A robot's aluminium lid has a folded lip down each side. M4 button-head screws go through slots in the lip into a tapped aluminium plate. We want a small part round each screw that holds the lip down but leaves it unclamped, so that the lid can settle on its foam seal.

The lip is 2.28 mm thick and stands 1.2 mm off the plate. Its slots are 7.3 mm high and 11 mm long. In the final position a slot's lower edge lies 3.5 mm below the screw's axis. Before the screw is tightened, the lip can stand up to 1 mm too high. Reckon with 50 N of upward push at each screw. The place is wet and muddy, and the screws come out at every service. 600 a year.

The screw needs something solid to tighten against, so this is a turned sleeve longer than the lip and its gap: 3.8 mm against 3.48. The remaining 0.32 mm leaves the lip free under the screw's head.

Outside it is 7 mm, so its underside meets the slot's lower edge 3.5 mm below the axis. The plate end has a 1 mm, 45 degree cone. It enters a slot that stands up to 1 mm high and draws the lip down as the screw turns. The other end is only broken by 0.2 mm.

The bore is 4.2 mm for the M4 screw. With the cone, that leaves a narrow ring on the plate, 5 mm outside and about 5.8 mm² in area. At 1 kN of screw force it presses with 170 MPa, so the screw must be tightened lightly, to about 0.8 N m. That is still twenty times the lip's push. Stainless 303 turns well and needs no coating that service would scrape off.

CAD program (CadQuery, mm):

```python
"""Deck sleeve."""

import cadquery as cq

DECK_SLEEVE = (7, 4.2, 3.8, 1)

d, bore, length, cone = DECK_SLEEVE
sleeve = (
    cq.Workplane("XY")
    .circle(d / 2)
    .extrude(length)
    .faces(">Z").edges().chamfer(cone)
    .faces("<Z").edges().chamfer(0.2)
    .cut(cq.Workplane("XY").circle(bore / 2).extrude(length))
)

result = sleeve
```
